- Carries the rotor of a servo motor and drives a belt pulley or coupling.
- Datum: the shoulder behind the shaft end, z = 0, positive rearward.
- Shaft end: 24 k6, 50 mm forward, plain, with an M8 centre thread.
- Rubber seal lip for 30 mm between z = 2.5 and 9.5.
- Front bearing, 30 mm bore, z = 14.5 to 30.5, held by a 1.5 mm circlip in front.
- Rotor core and end plates, 32 mm bore, pressed on from the rear, z = 43.2 to 172.8; the stack may come out 5 mm longer.
- Brake hub, 25 H7, z = 209 to 231, on a 0.5 mm shim, with an 8 × 7 × 20 key.
- Rear bearing, 20 mm bore, z = 245 to 259, with a 1.2 mm circlip behind.
- Resolver rotor, 12 mm bore, z = 265 to 285, clamped by an M5 end screw.
- Loads: 1,000 N across at z = −25, 43 N m, 5,000 rpm. Air gap at the rotor: 0.5 mm.
- 8,000 a year.

Every seat is reached from one end: the diameters fall from a 37 mm collar at z = 30.5 to 43.2. The front bearing comes on from the front, and core, brake hub, rear bearing and resolver from the rear. Each meets a shoulder.

The neighbours' bores set the diameters, and C45 has ample strength in them. Bending at the 24 mm shoulder is 25 N m, or 18 MPa; at the front circlip's groove it is 17 MPa. The belt pull bows the shaft by about 0.015 mm at the rotor, little against a 0.5 mm gap.

The shaft is turned from bar. The bearing seats are ground to k5 and the brake's to r6, and the seal's track is hardened against wear. The core's seat is knurled, 32.06 mm across, to carry the torque without a key, and runs 5 mm past the nominal stack. The shaft stops 0.5 mm short of the resolver's end, so that the M5 screw clamps the resolver and not the shaft.

The brake seat has a relief in its inside corner, at z = 208.5. In a plain corner a grinding wheel leaves a radius; the shim has only 0.03 mm of play on the seat, so it would ride on that radius and upset the brake's 0.3 mm gap. The relief, 1 mm wide and 0.3 mm deep, is turned into the seat at the shoulder before grinding, and lets the shim lie flat. It stops 0.5 mm short of the keyway, which a relief 1.5 mm wide would touch.

CAD program (CadQuery, mm):

```python
"""Shaft."""

import math
import cadquery as cq

LEAD_IN = 0.5
TAP_DRILL = {3: 2.5, 4: 3.3, 5: 4.2, 8: 6.8}
DRILL_POINT = 140
FLANGE_T = 14
FRONT_BEARING = (30, 62, 16)  # 6206: bore, outside, width
FRONT_BEARING_AT = 14.5
HOUSING_LEN = 196
SHEET_T, SHEETS = 0.5, 240
STACK_LEN, STACK_AT = SHEET_T * SHEETS, 48
STACK_MID = STACK_AT + STACK_LEN / 2
MAGNET_RINGS = 4
CORE_BORE = 32
CORE_SHEET_T, PACK_SHEETS = 1.52, 20  # the rotor's flux is steady, so plain thick sheet serves
PACK_LEN = CORE_SHEET_T * PACK_SHEETS
CORE_LEN, CORE_SPARE = MAGNET_RINGS * PACK_LEN, 5  # the shaft's seat is that much longer, for sheets up to 0.05 over their thickness
CORE_AT = STACK_MID - CORE_LEN / 2
BALANCE_T = 4
SHIELD_AT = FLANGE_T + HOUSING_LEN
REAR_BEARING, REAR_BEARING_AT = (20, 47, 14), 35  # 6204
REAR_SHOULDER = REAR_BEARING_AT + REAR_BEARING[2]
RESOLVER_BORE = 12
RESOLVER_LEN = 20
RESOLVER_AT = 55
RESOLVER_END = RESOLVER_AT + RESOLVER_LEN
BRAKE_BORE = 25
BRAKE_HUB_AT, BRAKE_HUB_LEN, BRAKE_FIT = -1, 22, 0.03  # the hub is pressed home on its shim (H7/r6), and has no float
SHIM_T = 0.5
RELIEF_W, RELIEF_DEPTH = 1, 0.3  # in the corner of the brake's ground seat, so that the shim lies flat; ends short of the keyway
KEY_W, KEY_H, KEY_LEN, KEY_DEPTH = 8, 7, 20, 4  # DIN 6885 A
KEY_AT = SHIELD_AT + BRAKE_HUB_AT + BRAKE_HUB_LEN / 2
SHAFT_D, SHAFT_LEN, CENTRE_THREAD, CENTRE_DRILLED, CENTRE_SINK = 24, 50, 19, 25, 12.2
COLLAR_D, NECK_D, SEAT_FIT = 37, 29, 0.01
CORE_FIT = 0.06  # the core's seat is knurled, and drawn smooth
SHAFT_END = SHIELD_AT + RESOLVER_END - 0.5
TAIL_THREAD, TAIL_DRILLED, TAIL_SINK = 12, 15, 7
CIRCLIPS = {30: (1.5, 28.6, 1.6, 5, 3.5, 4.2), 20: (1.2, 19, 1.3, 4, 2.6, 3.6)}
GROOVES_AT = {30: FRONT_BEARING_AT - CIRCLIPS[30][2], 20: SHIELD_AT + REAR_SHOULDER}


def tan(degrees):
    return math.tan(math.radians(degrees))


def half_section(corners):
    """The (radius, z) section of a round piece."""
    return cq.Workplane("XZ").polyline(corners).close()


def tapped_hole(size, thread, drilled, sink):
    """A blind tapped hole, countersunk at 60 degrees, that goes down from the origin."""
    core = TAP_DRILL[size] / 2
    return half_section([
        (0, 0), (sink / 2, 0), (size / 2, -(sink - size) / 2 / tan(30)), (size / 2, -thread),
        (core, -thread), (core, -drilled), (0, -drilled - core / tan(DRILL_POINT / 2)),
    ]).revolve(360, (0, 0, 0), (0, 1, 0))


def shaft_steps():
    """The shaft's seats from the front: diameter, from z, to z."""
    stops = [-SHAFT_LEN, 0, FRONT_BEARING_AT + FRONT_BEARING[2], CORE_AT - BALANCE_T, CORE_AT + CORE_LEN + BALANCE_T + CORE_SPARE,
             SHIELD_AT + BRAKE_HUB_AT - SHIM_T, SHIELD_AT + REAR_BEARING_AT, SHIELD_AT + RESOLVER_AT, SHAFT_END]
    sizes = [SHAFT_D + SEAT_FIT, FRONT_BEARING[0] + SEAT_FIT, COLLAR_D, CORE_BORE + CORE_FIT, NECK_D, BRAKE_BORE + BRAKE_FIT, REAR_BEARING[0] + SEAT_FIT, RESOLVER_BORE - 0.02]
    return list(zip(sizes, stops, stops[1:]))


def shaft_profile():
    """(radius, z) along the shaft, with a lead-in on the outer end of each seat."""
    points = []
    for k, (d, start, end) in enumerate(shaft_steps()):
        r = d / 2
        points += [(r - LEAD_IN, start), (r, start + LEAD_IN)] if k <= 2 else [(r, start)]
        points += [(r, end - LEAD_IN), (r - LEAD_IN, end)] if k >= 2 else [(r, end)]
    return points


shaft = half_section([(0, -SHAFT_LEN), *shaft_profile(), (0, SHAFT_END)]).revolve(360, (0, 0, 0), (0, 1, 0))

for size, at in GROOVES_AT.items():
    _, bottom, wide = CIRCLIPS[size][:3]
    groove = half_section([(bottom / 2, at), (size, at), (size, at + wide), (bottom / 2, at + wide)])
    shaft = shaft.cut(groove.revolve(360, (0, 0, 0), (0, 1, 0)))

shoulder, relief = SHIELD_AT + BRAKE_HUB_AT - SHIM_T, (BRAKE_BORE + BRAKE_FIT) / 2 - RELIEF_DEPTH
corner = half_section([(relief, shoulder), (BRAKE_BORE, shoulder), (BRAKE_BORE, shoulder + RELIEF_W), (relief, shoulder + RELIEF_W)])
shaft = shaft.cut(corner.revolve(360, (0, 0, 0), (0, 1, 0)))

key_floor = cq.Plane(origin=(0, BRAKE_BORE / 2 - KEY_DEPTH, KEY_AT), xDir=(0, 0, 1), normal=(0, 1, 0))
shaft = shaft.cut(cq.Workplane(key_floor).slot2D(KEY_LEN, KEY_W).extrude(KEY_H))

centre = tapped_hole(8, CENTRE_THREAD, CENTRE_DRILLED, CENTRE_SINK).rotate((0, 0, 0), (1, 0, 0), 180)
tail = tapped_hole(5, TAIL_THREAD, TAIL_DRILLED, TAIL_SINK)
shaft = shaft.cut(centre.translate((0, 0, -SHAFT_LEN))).cut(tail.translate((0, 0, SHAFT_END)))

result = shaft
```
